Liquid spilt round a removable hot block must not creep out between the heating plate and the wall that surrounds the block. Design the seal for that joint.

Take the centre of the plate's top face as datum, in mm. The plate is 70 x 80. The wall's foot is a rectangular ring, 48.2 x 72.2 inside and about 2 thick, and it stops 1.6 above the plate. Four round spacers, 6 in diameter on a 61 x 70 grid, are moulded on the wall; they come down with it onto the plate and take the clamping force. The block, 47 x 71, must sit on bare metal inside the ring.

The joint runs at 100 °C, and at 125 °C in a fault. The seal is fitted by hand, with nothing to hold it until the wall comes down. We need 3,000 a year.

A flat joint with a fixed gap suits a flat gasket, die cut from silicone sheet, which stands 125 °C. At 2 mm thick it is squeezed by a fifth to fill the 1.6 mm gap. The spacers set that squeeze, so the screws can't crush it.

The opening is 48.3 x 72.3 mm, the same as the wall's inside, which leaves the block 0.6 mm clear all round and on bare metal.

A narrow ring would cover the foot but could slide about before the wall comes down. So the sheet extends to the plate's edges, and is laid flush with them by hand. Its corners are notched round the spacers with 0.3 mm of play, so that these locate it as the wall comes down. No spacer may stand on the sheet when the screws are tightened, or the wall would be held up. The narrowest web, beside the notches, is 3 mm: wider than the foot, and enough to cut and handle without tearing. The outer corners are rounded by 1 mm for the steel-rule die.

The part in CadQuery (millimetres):

```python
"""Plate seal. Makes the block's pocket a tight cup; its corners are notched round the spacers, which locate it; drawn as cut"""

from math import radians, tan
import cadquery as cq

FINE_DRAFT = 0.5
TAPER = tan(radians(FINE_DRAFT))
BLOCK_TOP = 91
BLOCK_L = 47
BLOCK_W = 71
BLOCK_H = 32
SEAT_Z = BLOCK_TOP - BLOCK_H
BLOCK_PLAY = 0.35
POCKET_R = 0.8
CUP_BORE = 6.6
PLATE_SEAL_T = 2
PLATE_L = 70
PLATE_W = 80
PLATE_GRID = (61, 70, 2, 2)


def around(length, width, z, more=0):
    """Length and width at height z of a face of the wall round the block that has these sizes at its top, with more on each side."""
    return [size + 2 * ((BLOCK_TOP - z) * TAPER + more) for size in (length, width)]


pocket = (
    cq.Workplane("XY")
    .rect(*around(BLOCK_L, BLOCK_W, SEAT_Z, BLOCK_PLAY))
    .extrude(PLATE_SEAL_T)
    .edges("|Z")
    .fillet(POCKET_R)
)

seal = (
    cq.Workplane("XY")
    .rect(PLATE_L, PLATE_GRID[1] - CUP_BORE)
    .extrude(PLATE_SEAL_T)
    .union(cq.Workplane("XY").rect(PLATE_GRID[0] - CUP_BORE, PLATE_W).extrude(PLATE_SEAL_T))
    .edges("|Z")
    .fillet(1)
    .cut(pocket)
)

result = seal
```
